Twenty-three of these pegs stand on a 23 mm radius in a 3 mm wooden disc and act as the teeth of a right-angle drive in a hand-cranked automaton, so 69,000 are needed a year. Each sits in a 2.9 mm hole, and nothing may stand out behind the disc, which runs 0.4 mm from a wall. The mating gear has 31 involute teeth of module 2 and 20 degrees, 3.04 mm thick at the pitch circle; measured from the disc's face, its tips come to 0.7 mm, its pitch circle to 2.5 mm and its tooth roots to 5.0 mm. It turns both ways, and one peg may take 23 N in a jam, without glue or metal.

A gear with 20 degree flanks runs properly against a rack tooth, so the peg is a cone with that outline: 20 degrees on each side, 4.46 mm across at the shoulder and 1.33 mm at the tip. It is 4.3 mm high, which leaves 0.7 mm to the gear's roots.

At the pitch plane the peg is 2.64 mm thick in a gap of 3.24 mm. That 0.6 mm is generous, because wooden discs and axles wander.

The 3 mm shank is 0.1 mm tight in its hole. It is 2.7 mm long and ends 0.3 mm inside the disc. The shoulder stops it at the right height.

With 23 N at the very tip, the shank sees 23 × 4.3 / 2.65 = 37 MPa, which straight-grained beech stands and cross-plied sheet might not. At 69,000 a year, each peg is turned from dowel in one set-up, tip first, and parted off behind the shank.

CAD program (build123d, mm):

```python
"""Crown peg."""

import math
from build123d import *

T = 3
SLIDE = 0.3
LEAD = 0.4  # lead-in at the end of the shank
MODULE, PRESSURE_ANGLE, BACKLASH = 2, 20, 0.2
TOOTH = (0.9, 1.25)  # addendum and dedendum in modules
PEG_SHANK_D, PEG_BACKLASH = 3, 0.6
PEG_SHANK = T - SLIDE  # it ends inside the disc, which runs against the back wall
PEG_PITCH_D = (math.pi * MODULE + BACKLASH) / 2 - PEG_BACKLASH
PEG_TIP, PEG_ROOT = (MODULE * part for part in TOOTH)  # from the pitch plane
PEG_TIP_D, PEG_ROOT_D = (PEG_PITCH_D + 2 * h * math.tan(math.radians(PRESSURE_ANGLE)) for h in (-PEG_TIP, PEG_ROOT))

r, tip = PEG_SHANK_D / 2, PEG_ROOT + PEG_TIP
with BuildPart() as peg:
    with BuildSketch(Plane.XZ):
        Polygon((0, -PEG_SHANK), (r - LEAD, -PEG_SHANK), (r, LEAD - PEG_SHANK), (r, 0), (PEG_ROOT_D / 2, 0), (PEG_TIP_D / 2, tip), (0, tip), align=None)
    revolve(axis=Axis.Z)

result = peg.part
```
